- Upper half of a toy drone's slide-in battery. The pack must enter its bay one way up only and be pulled out by finger and thumb.
- Datum: floor under the drone's centreline, z up, tail toward +y, mm.
- Lower half: meets it at z 24, 28 wide, y 12.8 to 66.2. At the tail its rim is open for 11.9 either side of the centre; there its latch springs up 1.5 and stops under the lid's edge.
- Bay: roof ribs at z 31.2; 45° corners run from (±14.2, 28.9) to (±11.9, 31.2). From y 57 aft the space over the pack is clear up to z 42 for 8.5 either side of the centre, and leads out through a notch in the tail wall.
- Cell: 25 x 42 x 9, top at z 28.3, centred at y 41.5, under a foam pad 2.5 thick.
- Charger board: upright at y 13.9 to 14.7, up to z 29.8. Its lamp is at (-8.5, 17.1), its USB socket faces +x, and spring contacts press on it at x ±5.
- 200,000 a year; no side cores.

The bay's slanting corners are the key, so the lid repeats them: 45° bevels of 2.2 mm along both top edges. Upside down, the square lower corners would meet the slants.

It is an ABS moulding with 1.05 mm walls, welded to the lower half, since nobody should open a lithium pack. The weld is ultrasonic, and a flat rim would give it nothing to melt first. So a pointed ridge, 0.3 mm high and 0.65 mm wide, runs along the rim's middle wherever it meets the lower half's rim. Over the latch, which stops under the lid's edge, the rim stays flat. Spread over the 1.05 mm rim, the melt is at most 0.1 mm thick, so the lid still clears the roof ribs. Two tabs reach 2.6 mm below the joint and line the halves up for welding. From z 24 up they run solid into the side walls. If they stood clear there too, the gap would be 0.12 mm wide at z 24 and closed only 4.4 mm higher, and no mould core can have so thin a blade. Below the joint they stand 0.1 mm clear of the lower half's walls. The top is at z 31, 0.2 mm under the roof ribs. Inside, 1.65 mm remains over the cell; the 2.5 mm foam is squeezed into that, which holds the cell and gives it room to swell.

All side openings start at the joint, so they draw without side cores: one for the USB socket and two for the contacts, of which one is widened toward the socket. A 1.6 mm hole shows the charging lamp. Four ribs, 14 mm wide and 0.45 high, give the finger its grip near the tail. They lie in line with the notch in the tail wall, so they slide out freely.

The model, in build123d:

```python
"""Battery lid."""

import math
from build123d import *

RIB = 1.05
DRAFT = 1.0
GRIP_HALF = 8.5
GRIP_RIBS = (59, 61, 63, 65)
PACK_HALF = 14
PACK_FRONT = 12.8
PACK_REAR = 66.2
PACK_LOW = 17
PACK_SEAM = 24
PACK_TOP = 31
PACK_WALL = 1.05
PACK_KEY = 2.2
WELD_RIDGE = 0.3
LATCH_HALF = 10.8
PACK_BOARD = (25.4, 11.6, 0.8)
PACK_BOARD_Y = PACK_FRONT + 1.1
CHARGE_LAMP = 8.5
CONTACT_X = 5


def slope(height, angle=DRAFT):
    return abs(height) * math.tan(math.radians(angle))


def oblong(x0, y0, x1, y1, r=0):
    (x0, x1), (y0, y1) = sorted((x0, x1)), sorted((y0, y1))
    return [(x0, y0, r), (x1, y0, r), (x1, y1, r), (x0, y1, r)]


def inset(outline, by):
    """The outline with its sides moved inward, by one distance or by one for each side."""
    by = by if isinstance(by, list) else [by] * len(outline)
    corners, moved = [Vector(*p[:2]) for p in outline], []
    for k, here in enumerate(corners):
        a, b = (here - corners[k - 1]).normalized(), (corners[(k + 1) % len(corners)] - here).normalized()
        turn = a.cross(b).Z
        point = here + (b * by[k - 1] - a * by[k]) / turn
        r = outline[k][2] if len(outline[k]) > 2 else 0
        moved.append((point.X, point.Y, r and max(r - math.copysign(1, turn) * by[k], 0.2)))
    return moved


def contour(outline, z=0, plane=Plane.XY):
    """The outline as a wire with its corners rounded."""
    corners, runs, edges = [Vector(*p[:2], z) for p in outline], [], []
    for k, here in enumerate(corners):
        r = outline[k][2] if len(outline[k]) > 2 else 0
        a, b = (corners[k - 1] - here).normalized(), (corners[(k + 1) % len(corners)] - here).normalized()
        half = math.radians(a.get_angle(b)) / 2
        runs.append([here + a * (r / math.tan(half)), here + (a + b).normalized() * (r / math.sin(half) - r), here + b * (r / math.tan(half))] if r else [here])
    for run, following in zip(runs, runs[1:] + runs[:1]):
        edges += [Edge.make_three_point_arc(*run)] if len(run) > 1 else []
        edges.append(Edge.make_line(run[-1], following[0]))
    return plane * Wire(edges)


def prism(outline, z0, z1, draft=0, plane=Plane.XY):
    """The outline at z0 drawn out to z1; it narrows on the way by the draft angle, or widens if that is negative."""
    if not draft:
        return Solid.extrude(Face(contour(outline, z0, plane)), plane.z_dir * (z1 - z0))
    return Solid.make_loft([contour(outline, z0, plane), contour(inset(outline, slope(z1 - z0, draft)), z1, plane)], ruled=True)


def lengthwise(profile, y0=-100, y1=100):
    """A front profile (x, z) drawn out along y."""
    return prism(profile, -y1, -y0, plane=Plane.XZ)


def block(x0, y0, z0, x1, y1, z1):
    return prism(oblong(x0, y0, x1, y1), z0, z1)


def rib(x0, y0, x1, y1, tip, root):
    """A rib with this outline at its tip, which thickens toward its root."""
    return prism(oblong(x0, y0, x1, y1), tip, root, -0.6)


def post(at, d, z0, z1, draft=0, plane=Plane.XY):
    """A round post of diameter d at z0; it narrows toward z1 by the draft angle, or widens if that is negative."""
    base = Plane(plane.from_local_coords((*at, z0)), x_dir=plane.x_dir, z_dir=plane.z_dir * math.copysign(1, z1 - z0))
    return Solid.make_cone(d / 2, d / 2 - slope(z1 - z0, draft), abs(z1 - z0), base) if draft else Solid.make_cylinder(d / 2, abs(z1 - z0), base)


def pair(solid):
    return [solid, solid.mirror(Plane.YZ)]


def under_pack_key(by=0):
    """All that lies under the two bevels along the battery's top, which let it into its bay one way up only"""
    reach = PACK_HALF + PACK_TOP - PACK_KEY - by * math.sqrt(2)
    return lengthwise([(-reach, 0), (reach, 0), (0, reach)])


def pack_form(way, wall=0):
    """The upper (way 1) or lower (-1) half of the battery case, wall under its skin."""
    plan = inset(oblong(-PACK_HALF, PACK_FRONT, PACK_HALF, PACK_REAR, 1.4), wall - slope(1))
    with BuildPart() as form:
        add(prism(plan, PACK_SEAM - way, PACK_TOP - wall if way > 0 else PACK_LOW + wall, DRAFT))
        if not wall:
            chamfer(form.faces().sort_by(Axis.Z)[-1 if way > 0 else 0].edges(), 0.4)
        add(under_pack_key(wall), mode=Mode.INTERSECT)
    return form.solid()


def pack_notches(way):
    """Open at the seam: the micro USB port, the windows for the contacts, the cell leads' joints and the socket's legs, and the gap for the latch."""
    back = PACK_BOARD_Y + PACK_BOARD[2]
    notches = [prism(oblong(12, back - 0.3, 16, back + 3.2), PACK_SEAM + way * 4.2, PACK_SEAM - way, -DRAFT)]
    notches += pair(prism(oblong(CONTACT_X - 2.3, PACK_FRONT - 2, CONTACT_X + 2.3, PACK_FRONT + 1.8), PACK_SEAM + (5.4 if way > 0 else -4.9), PACK_SEAM - way, -DRAFT))
    notches += [prism(oblong(CONTACT_X, PACK_FRONT - 2, 12.3, PACK_FRONT + 1.6), PACK_SEAM + way * 4.3, PACK_SEAM - way, -DRAFT)]
    return notches if way > 0 else [*notches, prism(oblong(-LATCH_HALF - 1, PACK_REAR - 2.2, LATCH_HALF + 1, 72), PACK_LOW + PACK_WALL, PACK_SEAM + 1, -DRAFT)]


def weld_ridge():
    """The pointed ridge along the middle of the lid's rim, which the ultrasonic weld melts; it is drawn unmelted, and left out over the latch."""
    rim, middle, half = oblong(-PACK_HALF, PACK_FRONT, PACK_HALF, PACK_REAR, 1.4), PACK_WALL / 2, WELD_RIDGE + 0.025
    with BuildPart() as ridge:
        add(prism(inset(rim, middle - half - 0.1), PACK_SEAM + 0.1, PACK_SEAM - WELD_RIDGE, 45))
        add([prism(inset(rim, middle + half + 0.2), PACK_SEAM + 0.2, PACK_SEAM - WELD_RIDGE - 0.1, -45),
             block(-LATCH_HALF - 1.2, PACK_REAR - 2, PACK_SEAM - 1, LATCH_HALF + 1.2, 72, PACK_SEAM + 1)], mode=Mode.SUBTRACT)
    return ridge.solid()


def pack_half(way):
    inner = PACK_TOP - PACK_WALL if way > 0 else PACK_LOW + PACK_WALL
    back = PACK_BOARD_Y + PACK_BOARD[2] + 0.1
    with BuildPart() as half:
        add(pack_form(way))
        add([pack_form(way, PACK_WALL), block(-20, 0, PACK_SEAM, 20, 80, PACK_SEAM - way * 5)], mode=Mode.SUBTRACT)
        if way > 0:
            add(weld_ridge())
        add(pack_notches(way), mode=Mode.SUBTRACT)  # they break the ridge too
        add(block(-9, back, inner + way * 0.3, 7, back + RIB, inner - way * 1))
    return half.solid()


def line_up_tabs(y, tip, root):
    """They run solid into the side walls above the seam, and stand clear of the lower half's walls below it."""
    inner = PACK_HALF - PACK_WALL - 0.15
    clearance = prism(oblong(inner, y - 1, PACK_HALF, y + 2), tip - 0.1, PACK_SEAM, 0.6)
    return pair((rib(inner - 1.4, y, inner + 0.25, y + RIB, tip, root) - clearance).solids()[0])


def grip_ribs(z, way):
    return [prism(oblong(1.5 - GRIP_HALF, y - 0.55, GRIP_HALF - 1.5, y + 0.55), z - way * 0.1, z + way * 0.45, 25) for y in GRIP_RIBS]


with BuildPart() as lid:
    add([pack_half(1), *[tab & under_pack_key(0.5) for tab in line_up_tabs(62.9, PACK_SEAM - 2.6, PACK_TOP - 0.5)], *grip_ribs(PACK_TOP, 1)])
    add(post((-CHARGE_LAMP, PACK_BOARD_Y + 3.2), 1.6, PACK_TOP - 2, PACK_TOP + 1), mode=Mode.SUBTRACT)  # the charge lamp shines through it

result = lid.part
```
